- Links a swimmer's four-tube air line to the four soft tubes that enter its body. It hangs on those tubes under water.
- Datum: the axis through the middle of both tube groups.
- Line side: four polyurethane tubes, 1 mm outside and 0.7 mm inside, at (±3, ±3) mm.
- Robot side: four steel hose barbs at the same places, each with a plain shank 2 mm across and 4.5 mm long.
- Tubes and shanks are set in epoxy.
- The four ways must never leak into each other at 1 bar.
- The technician must be able to tell the way at (3, -3) by eye or touch.
- Eight soft arms sweep close round it and may touch it.
- 5 a year.

Soft arms may brush against it, so the outside is a ball with no sharp corners to catch them. It is 21 mm across, with two flats 17 mm apart. Each flat is 12.3 mm wide, and the countersunk mouths of the barb seats reach 5.7 mm from the centre, so they just fit.

The ways run straight through. A 1.3 mm hole takes the line's tube, and a 2.3 mm hole 4.5 mm deep takes the barb's shank, both with 0.15 mm a side for epoxy. The tube has 12.5 mm of bonded length. At least 3.1 mm of solid resin separates neighbouring ways, at the countersinks. A 4 mm pip, 1 mm proud, marks the way at (3, -3).

Printing in resin makes the four long holes without any tooling. They must be flushed by syringe before the final cure, or resin left inside would block them.

The model, in OpenSCAD:

```openscad
// Branch connector. A solid ball with four separate ways: each takes a tube of the tether from behind, up to a barb's shank.

$fn = 96;
eps = 0.01;

BOND = 0.15;  // room a side for epoxy round every tube and shank
LEAD = 0.3;  // lead-in at the mouth of every hole
FEED_AT = 3;
FEEDS = [[FEED_AT, -FEED_AT], [FEED_AT, FEED_AT], [-FEED_AT, FEED_AT], [-FEED_AT, -FEED_AT]];  // ways 1 to 4
STRAND_D = 1;
CONNECTOR_D = 21;
CONNECTOR_L = 17;
PIP_D = 4;  // marks way 1
PIP_RISE = 1;
PIP_AT = -45;  // degrees from +x
PIP_LEAN = 30;  // degrees toward the barbs
SHANK_D = 2;  // of a hose barb
SHANK_L = 4.5;

// Runs down from its mouth at z = 0
module hole(d, depth) {
    r = d / 2 + BOND;
    rotate_extrude()
        polygon([
            [0, -depth],
            [r, -depth],
            [r, -LEAD],
            [r + LEAD + eps, eps],
            [0, eps]
        ]);
}

module ball() {
    intersection() {
        translate([0, 0, CONNECTOR_L / 2])
            sphere(d = CONNECTOR_D);
        translate([-CONNECTOR_D / 2 - 1, -CONNECTOR_D / 2 - 1, 0])
            cube([CONNECTOR_D + 2, CONNECTOR_D + 2, CONNECTOR_L]);
    }
}

module pip() {
    translate([0, 0, CONNECTOR_L / 2])
        rotate([0, 90 - PIP_LEAN, PIP_AT])
            translate([0, 0, (CONNECTOR_D - PIP_D) / 2 + PIP_RISE])
                sphere(d = PIP_D);
}

difference() {
    union() {
        ball();
        pip();
    }
    for (feed = FEEDS) {
        translate([feed[0], feed[1], CONNECTOR_L])
            hole(SHANK_D, SHANK_L);
        translate([feed[0], feed[1], 0])
            rotate([180, 0, 0])
                hole(STRAND_D, CONNECTOR_L - SHANK_L + eps);
    }
}
```
